- Lets the light of a status lamp out through a vehicle's rounded corner. Two per vehicle, so 240 a year.
- The cover is 3 mm thick there, with an outer radius of 70 about an upright axis.
- Its window is 25 high and spans 33° of the corner. The window's two upright sides point to the corner's axis.
- The lens is fitted from inside and should end flush with the outer surface.
- Lamp: a self-adhesive LED module, 30 wide, 22 high, 1 W. It needs a flat to stick to, square to the corner's middle line, and gives off a little warmth.
- Indoor use; people and loads may brush past.

The window's sides point to the axis, so it is narrower inside than outside: 38.1 mm against 39.8. A lens that filled it exactly could not be pushed in from behind. I give the lens parallel sides, 37.5 mm apart, so it passes with 0.3 mm on each side. It is 24.4 high for the same play.

Its front follows the 70 mm radius and ends flush. Behind the cover a 2 mm flange, 35 high and 45° wide, gives a land for glue and stops the lens from being pushed out.

A flat of 32 × 24.4 at the back, 10 mm behind the outer surface, takes the lamp, which is 22 high. The front corners of its block reach 0.4 mm into the window. A block 25 high would have no play there above or below, so it is 24.4 high, like the front.

The lens is printed solid in smoked PETG, which bears the lamp's warmth. For 240 a year, a mould for such a small curved part is not worth its price.

The part in CadQuery (millimetres):

```python
"""Corner lens."""

import math
import cadquery as cq

BODY_R = 70
COVER_T = 3
LENS_H = 25
LENS_ANGLE = 33


def corner_arc(r0, r1, height, angle):
    """A band round a corner's axis, between two radii."""
    return (
        cq.Workplane("YZ", origin=(0, -BODY_R, 0))
        .center((r0 + r1) / 2, 0)
        .rect(r1 - r0, height)
        .revolve(angle, (-(r0 + r1) / 2, 0, 0), (-(r0 + r1) / 2, 1, 0))
        .rotate((0, -BODY_R, 0), (0, -BODY_R, 1), -angle / 2)
    )


inside = BODY_R - COVER_T
half = inside * math.sin(math.radians(LENS_ANGLE / 2)) - 0.3

window = corner_arc(inside, BODY_R, LENS_H - 0.6, LENS_ANGLE + 4).intersect(
    cq.Workplane("XY").box(2 * half, 2 * BODY_R, 2 * LENS_H)
)
flange = corner_arc(inside - 2, inside, LENS_H + 10, LENS_ANGLE + 12)
# flat for the lamp; its front corners reach into the window
flat = cq.Workplane("XY", origin=(0, -COVER_T - 4.25, 0)).box(32, 5.5, LENS_H - 0.6)

result = window.union(flange).union(flat)
```
